- Roof of the cover over a shuttle's end housing; one at each end of the machine, 600 a year.
- Datum: the back of the end wall, and mid-width.
- It closes a band of 1.2 mm sheet steel, 900 mm wide outside, whose nose is 306 from the wall and has 50 mm corners. The band's upper edge is level for the first 14 mm, then falls about 88 to the nose in an arc of about 530 radius.
- Three locating blocks stand at −395, 0 and 395, each 34 wide and 10 deep from the wall, flush with the roof.
- Two 22 mm push buttons at x = −291, 102 and 159 from the wall. At one end of the machine an antenna with an M6 stud, at x = 345, 51 from the wall.
- Visible, painted, lifted off by hand.

The roof curves one way only, so it can be laser-cut flat and rolled; no press tool is needed. It is 1.2 mm DC01, the same as the band, which makes for an even weld. Roof and band are welded, ground and powder coated as one.

The sheet covers the band's full width, but its underside stops 0.6 mm short at the nose. Its edge is square to the sloping sheet, so the top face still comes out level with the nose. That leaves an open corner for the weld to fill, where the curve meets the band at a slant.

The rear edge stands 0.3 mm off the wall. Three notches in it, 35 wide and 10.2 deep, drop over the locating blocks with 0.5 mm to spare. The button holes are 22.3 mm and the antenna hole 6.5, all square to the curved surface, so that nuts and collars seat flat.

Both ends use the same part. At the end without an antenna that hole stays empty.

The model, in FreeCAD:

```python
"""Cover top. Its origin lies on the wall's back at mid-width, 205 under the roof's top.

Names in _Y count from the machine's middle, which is 394 from the wall's back.
"""

import math
import FreeCAD as App
import Part
from FreeCAD import Vector

BAY_Y, WALL_S = 386, 8
BACK_Y = BAY_Y + WALL_S
COVER_W, NOSE_Y, COVER_S = 900, 700, 1.2
COVER_TOP = 205
CORNER_R = 50
CROWN_R = 530
CREST_Y = 408
COVER_Y = BACK_Y + 0.3
TOP_INSET = 0.6  # open corner for the weld at the nose
KEY_XS = (-395, 0, 395)
KEY_W = 34
KEY_L = 10
BUTTON_X, STOP_Y, START_Y, PANEL_D = -291, 496, 553, 22.3  # 22 mm panel holes to IEC 60947-5-1
ANTENNA_X, ANTENNA_Y, ANTENNA_D = 345, 445, 6.5
PX = Vector(1, 0, 0)

CREST = CREST_Y - BACK_Y
AXIS_Z = COVER_TOP - CROWN_R


def on_crown(r, lean):
    return Vector(0, CREST + r * math.sin(lean), AXIS_Z + r * math.cos(lean))


def crown(x, y, inset=0.0):
    """The tangent plane of the cover's top over a point of the housing, or of a face that far inside it."""
    lean = math.asin((y - CREST_Y) / CROWN_R)
    return App.Placement(on_crown(CROWN_R - inset, lean) + PX * x, App.Rotation(PX, -math.degrees(lean)))


def crown_sheet():
    """The bent sheet, larger all round than the cover."""
    under, r, end = COVER_TOP - COVER_S, CROWN_R - COVER_S, math.radians(40)
    edges = [
        Part.LineSegment(Vector(0, -10, under), on_crown(r, 0)),
        Part.Arc(on_crown(r, 0), on_crown(r, end / 2), on_crown(r, end)),
        Part.LineSegment(on_crown(r, end), on_crown(CROWN_R, end)),
        Part.Arc(on_crown(CROWN_R, end), on_crown(CROWN_R, end / 2), on_crown(CROWN_R, 0)),
        Part.LineSegment(on_crown(CROWN_R, 0), Vector(0, -10, COVER_TOP)),
        Part.LineSegment(Vector(0, -10, COVER_TOP), Vector(0, -10, under)),
    ]
    section = Part.Face(Part.Wire([edge.toShape() for edge in edges]))
    section.translate(PX * (-COVER_W / 2 - 10))
    return section.extrude(PX * (COVER_W + 20))


def corner_points(z, angles):
    """The rounded corner of the sheet's underside, cast from the crown's axis onto a level plane."""
    r = CROWN_R - COVER_S
    points = []
    for a in angles:
        x = COVER_W / 2 - CORNER_R + CORNER_R * math.cos(a)
        y = NOSE_Y - BACK_Y - TOP_INSET - CORNER_R + CORNER_R * math.sin(a) - CREST
        points.append(Vector(x, CREST + y * (z - AXIS_Z) / math.sqrt(r**2 - y**2), z))
    return points


def flipped(p):
    return Vector(-p.x, p.y, p.z)


def polygon_face(*points):
    return Part.Face(Part.makePolygon([*points, points[0]]))


def cover_outline():
    """The cover's plan as a solid whose rim stands square to the crown."""
    angles = [math.pi / 2 * i / 32 for i in range(33)]
    faces, corners, ends = [], [], []
    for z in (100, COVER_TOP + 5):
        points = corner_points(z, angles)
        curve = Part.BSplineCurve()
        curve.interpolate(Points=points, Parameters=angles)
        corner = curve.toShape()
        back, side, nose = Vector(COVER_W / 2, COVER_Y - BACK_Y, z), points[0], points[-1]
        edges = [
            corner,
            Part.makeLine(nose, flipped(nose)),
            corner.mirror(Vector(0, 0, 0), PX),
            Part.makeLine(flipped(side), flipped(back)),
            Part.makeLine(flipped(back), back),
            Part.makeLine(back, side),
        ]
        faces.append(Part.Face(Part.Wire(edges)))
        corners.append(corner)
        ends.append((back, side, nose))

    (back0, side0, nose0), (back1, side1, nose1) = ends
    round_face = Part.makeRuledSurface(corners[0], corners[1])
    faces += [
        round_face,
        round_face.mirror(Vector(0, 0, 0), PX),
        polygon_face(back0, side0, side1, back1),
        polygon_face(flipped(back0), flipped(side0), flipped(side1), flipped(back1)),
        polygon_face(nose0, flipped(nose0), flipped(nose1), nose1),
        polygon_face(back0, flipped(back0), flipped(back1), back1),
    ]
    solid = Part.Solid(Part.Shell(faces))
    if solid.Volume < 0:
        solid.reverse()
    return solid


COVER_OPENINGS = ((BUTTON_X, STOP_Y, PANEL_D), (BUTTON_X, START_Y, PANEL_D), (ANTENNA_X, ANTENNA_Y, ANTENNA_D))

top = crown_sheet().common(cover_outline())
cuts = [
    Part.makeBox(KEY_W + 1, KEY_L + 0.5, 10, Vector(x - KEY_W / 2 - 0.5, 0, COVER_TOP - 5))
    for x in KEY_XS
]
for x, y, d in COVER_OPENINGS:
    drill = Part.makeCylinder(d / 2, 5, Vector(0, 0, -5))
    cuts.append(drill.transformed(crown(x, y, -1).toMatrix()))

result = top.cut(cuts)
Part.show(result)
```
